Half of a gear case is wanted for the side brushes of a floor robot. The other half is its mirror image, and the same pair must serve the left and the right brush.

Datum: the brush gear's axis (x = y = 0) and the split plane (z = 0).

- Gear: acetal, 30 mm over the teeth, 4 mm wide, centred on the split. Its hub ends at z = 2.2, and its 5.94 mm journals leave on both sides.
- Worm: 7.2 mm diameter, 9.5 mm long, at x = 17.4, centred on y = 0, along y.
- Motor on the same line: front face at y = 15, can 20.1 mm, 15.1 mm over its flats, 25 mm long. It has bosses of 6.1 mm at both ends and solder tabs 6.7 mm either side of its axis.
- Posts for 2.2 mm screws at (27, 6), (2.6, 27) and (-16.8, -11.8), with faces at z = 2.
- Room: 12 mm from the split plane.
- Standstill torque at the brush 0.08 N m; greased; household dust and hair.

Yearly need: 200,000.

The case has to hold worm and gear at their distance, serve as the brush's bearing and keep hair out of the grease. PA6 is tough, bears grease and runs against an acetal journal, so no bushes are needed. The half is an open tray that moulds without slides.

Walls are 1.6 mm, except the one between the gear's room and the motor's cradle: it is 1.4 mm, and thins to 0.95 mm at the cradle's corner next to the gear. The gear's room has 15.6 mm radius and is 4.2 mm deep, which leaves 0.6 mm round the teeth. The motor's cradle is 7.6 mm deep and holds the can by its flats with 0.05 mm of play, so the motor cannot turn. Notches in the end walls take its bosses and tabs.

The bearing is a boss with a 6.15 mm bore from z = 2.4 to 7.5, about 5 mm long. Its inner face stands 0.2 mm off the gear's hub. The bore goes right through, so the brush shaft can leave by either half and one pair fits both sides.

Three lugs, 2 mm thick to meet the posts, have 2.5 mm clearance holes. The same screws shut the case and mount it.

CAD program (FreeCAD, mm):

```python
"""Brush case A."""

import math

import FreeCAD as App
import Part
from FreeCAD import Vector

THIN = 1.6
DRAFT = 0.6
SMALL_CLEAR = 2.5
SMALL_BOSS = 4.8
MODULE = 0.6
WORM_PITCH_D = 6
BRUSH_TEETH = 48
SHAFT_D = 6
CASE_OUTER = 4.2
BRUSH_MOTOR = dict(d=20.1, flats=15.1, body=25, shaft=19, boss=6.1, boss_h=1.6, tabs=3)  # size 130
BRUSH_MOTOR_Y = 15
LUG_T = 2
BRUSH_LUGS = [((27, 6), (22, 6)), ((2.6, 27), (6.5, 27)), ((-16.8, -11.8), (-13.5, -9.5))]


def rect(x0, x1, y0, y1, z, grow=0):
    x0, x1, y0, y1 = x0 - grow, x1 + grow, y0 - grow, y1 + grow
    return Part.makePolygon([Vector(x0, y0, z), Vector(x1, y0, z), Vector(x1, y1, z), Vector(x0, y1, z), Vector(x0, y0, z)])


def slot(a, b, width, height):
    a, b = Vector(*a, 0), Vector(*b, 0)
    u = (b - a).normalize() * (width / 2)
    n = Vector(-u.y, u.x, 0)
    wire = Part.Wire([
        Part.Arc(a + n, a - u, a - n).toShape(),
        Part.LineSegment(a - n, b - n).toShape(),
        Part.Arc(b - n, b + u, b + n).toShape(),
        Part.LineSegment(b + n, a + n).toShape(),
    ])
    return Part.Face(wire).extrude(Vector(0, 0, height))


def drafted_rect(x0, x1, y0, y1, z0, z1, grow=0, angle=DRAFT):
    """A rectangle extruded from z0 to z1, where it is narrower by its draft."""
    inset = abs(z1 - z0) * math.tan(math.radians(angle))
    return Part.makeLoft([rect(x0, x1, y0, y1, z0, grow), rect(x0, x1, y0, y1, z1, grow - inset)], True, True)


def drafted_disc(d, z0, z1, angle=DRAFT):
    """A disc extruded from z0 to z1, where it is narrower by its draft."""
    h = abs(z1 - z0)
    return Part.makeCone(d / 2, d / 2 - h * math.tan(math.radians(angle)), h, Vector(0, 0, z0), Vector(0, 0, z1 - z0))


def rod(d, a, b):
    axis = Vector(*b) - Vector(*a)
    return Part.makeCylinder(d / 2, axis.Length, Vector(*a), axis)


def pitch_r(teeth):
    return MODULE * teeth / 2


BRUSH_WORM_X = pitch_r(BRUSH_TEETH) + WORM_PITCH_D / 2


def brush_case_body(grow):
    m, x = BRUSH_MOTOR, BRUSH_WORM_X
    top = CASE_OUTER + grow
    return [
        drafted_disc(2 * (pitch_r(BRUSH_TEETH) + MODULE + 0.6 + grow), 0, top),
        drafted_rect(x - 10.2, x + 4.3, -5.5, BRUSH_MOTOR_Y - 1.5, 0, top, grow),
        drafted_rect(x - m["d"] / 2 - 0.15, x + m["d"] / 2 + 0.15, BRUSH_MOTOR_Y - 0.1, BRUSH_MOTOR_Y + m["body"] + 0.2,
                     0, m["flats"] / 2 + 0.05 + grow, grow),
    ]


def brush_case_ports():
    m, x, rear = BRUSH_MOTOR, BRUSH_WORM_X, BRUSH_MOTOR_Y + BRUSH_MOTOR["body"]
    return [rod(m["boss"] + 0.1, (x, BRUSH_MOTOR_Y - 3, 0), (x, BRUSH_MOTOR_Y + 1, 0)), rod(m["boss"] + 0.2, (x, rear - 1, 0), (x, rear + 3, 0)),
            *(rod(3.4, (x + s * m["d"] / 3, rear - 1, 0), (x + s * m["d"] / 3, rear + 3, 0)) for s in (-1, 1))]


def make_brush_case_a():
    """One half of the gear case. Its mirror image closes it, and the pair serves either side."""
    outer = brush_case_body(THIN) + [slot(screw, root, SMALL_BOSS + 0.8, LUG_T) for screw, root in BRUSH_LUGS]
    case = outer[0].multiFuse(outer[1:]).removeSplitter()
    for cavity in brush_case_body(0):
        case = case.cut(cavity)
    case = case.multiFuse([drafted_disc(9.4, CASE_OUTER + 0.5, 7.5), drafted_disc(9.4, CASE_OUTER + 0.5, 2.4)]).removeSplitter()
    holes = [rod(SHAFT_D + 0.15, (0, 0, 0), (0, 0, 8))]
    holes += [rod(SMALL_CLEAR, (*screw, -1), (*screw, LUG_T + 1)) for screw, _ in BRUSH_LUGS]
    for hole in holes + brush_case_ports():
        case = case.cut(hole)
    return case.removeSplitter()


result = make_brush_case_a()
Part.show(result)
```
